The stem joins a dispenser's thumb cap to the rod that drives the dose, and carries up to 40 N; 20,000 a year. Heights count from its shoulder, which presses on a stop ring of 7.1 mm bore and 11.2 mm outside. Below the ring lies a return spring, 7.2 mm inside, with 5 to 10 N. The rod, 6.2 mm across with flats 4.4 mm apart, ends at −12; a 2.2 mm pan-head screw from above holds it, and the two may not turn on each other. At rest the polycarbonate head guides the stem in a 12.3 mm bore from 1.4 to 3.9, and the stem moves 8.5 mm down. The cap's socket, 12.2 mm wide, covers 17.7 to 21.5 and has a snap groove at 19.9; it brings a key 1.8 mm wide, on the side that one of the rod's flats faces and down to 19.5, and a spigot 8.3 mm across that reaches down to 10.7. The cap must come off by hand.

Acetal runs dry in a polycarbonate bore and is springy enough for snap fingers, so guide, screw seat and snap can be one moulding, 36.5 mm long.

The guided part is 12 mm across at the top and tapers slightly for draft. Below the shoulder a nose of 6.8 mm passes through ring and spring and centres both. It ends in a fork, 4.6 mm wide and 3 mm deep, over the rod's flats, which stops rotation without relying on the screw. The screw's head clamps a 2 mm floor and is reached down the bore.

At the top, slits free two fingers, each 4.5 mm wide, 4.8 mm long and 1 mm thick, with beads 0.35 mm high. The socket pushes them in by 0.27 mm at the beads, 3.2 mm from the root: 1.5 × 1 × 0.27 / 3.2² = 4.0 % strain, and about 5 % with the finger's curved section. Acetal takes 2 to 3 % repeatedly, so the fingers as drawn are too short for a cap that comes off. Before the part is made, they must grow downwards to 6.4 mm: with 4.8 mm from root to bead the strain falls to 1.8 %, or 2.3 % with the curve, and 2.9 mm of bore still steadies the spigot. A further slit takes the key, and the bore below the fingers steadies the spigot.

The part in FreeCAD (millimetres):

```python
"""Button stem. Origin on the shoulder that takes the stop ring; up is +X."""

import math
import FreeCAD as App
import Part
from FreeCAD import Vector

FINE_DRAFT = 0.6
BUTTON_TRAVEL = 8.5
CLEAR_D = 2.4
HEAD_BORE = 4.6
GEAR_X = 168
GEAR_T = 3.5
CUP_X = 145
RING_X = GEAR_X + GEAR_T + BUTTON_TRAVEL
STEM_D = 12
STEM_L = 21.5
NOSE_L = 12
BEAD_X, BEAD, FINGER_W, FINGER_L = STEM_L - 1.6, 0.35, 4.5, 4.8  # the cap snaps on two fingers, and pulls off
STEM_BORE_R = 4.1
FINGER_T = 1
ROD_FLATS = 4.4
RETURN_SPRING = (0.8, 8.8, 12, 44, RING_X - CUP_X)


def pair(shape):
    return [shape, shape.mirror(Vector(0, 0, 0), Vector(0, 1, 0))]


def taper(length):
    return length * math.tan(math.radians(FINE_DRAFT))


def bead(play):
    """The outline of a snap finger's end, from its top down."""
    r, crest = STEM_D / 2 + play, STEM_D / 2 + BEAD - play / 2
    return [(STEM_L, r - 0.1), (BEAD_X + 0.7, crest), (BEAD_X, crest), (BEAD_X - 0.4, r), (STEM_L - 4, r)]


def stem_slits():
    """They free the snap fingers, and take the cap's key."""
    return [*pair(Part.makeBox(2 * FINGER_L, 1, 40, Vector(STEM_L - FINGER_L, FINGER_W / 2, -20))),
            Part.makeBox(4.4, 20, 2, Vector(STEM_L - 2.2, 0, -1))]


def turned(points):
    """A solid of revolution about X, from its (x, radius) outline."""
    outline = [Vector(x, y, 0) for x, y in points]
    face = Part.Face(Part.makePolygon(outline + outline[:1]))
    return face.revolve(Vector(0, 0, 0), Vector(1, 0, 0), 360)


r, nose, root = STEM_D / 2, RETURN_SPRING[1] / 2 - RETURN_SPRING[0] - 0.2, STEM_L - FINGER_L
barbs = turned([*bead(0)[:-1], (BEAD_X - 1, r - 0.5), (STEM_L, r - 0.5)])
barbs = barbs.common(Part.makeBox(2 * STEM_L, FINGER_W + 1, 20, Vector(-STEM_L, -(FINGER_W + 1) / 2, -10)))

stem = turned([(STEM_L, r - 0.1), (STEM_L - 4, r), (0, r - taper(STEM_L - 4)), (0, nose),
               (-NOSE_L - 3, nose - taper(NOSE_L + 3)), (-NOSE_L - 3, CLEAR_D / 2), (2 - NOSE_L, CLEAR_D / 2),
               (2 - NOSE_L, HEAD_BORE / 2 - 0.1), (2, HEAD_BORE / 2 + 0.05), (2, STEM_BORE_R),
               (root - 1.5, STEM_BORE_R + taper(root - 1.5)), (root - 0.5, r - FINGER_T - taper(FINGER_L + 0.5)),
               (STEM_L, r - FINGER_T)])
stem = stem.fuse(barbs).removeSplitter()
for slit in stem_slits():
    stem = stem.cut(slit)
# fork over the rod's flats
stem = stem.cut(Part.makeBox(4, ROD_FLATS + 0.2, 10, Vector(-NOSE_L - 4, -(ROD_FLATS + 0.2) / 2, -5)))

result = stem.removeSplitter()
Part.show(result)
```
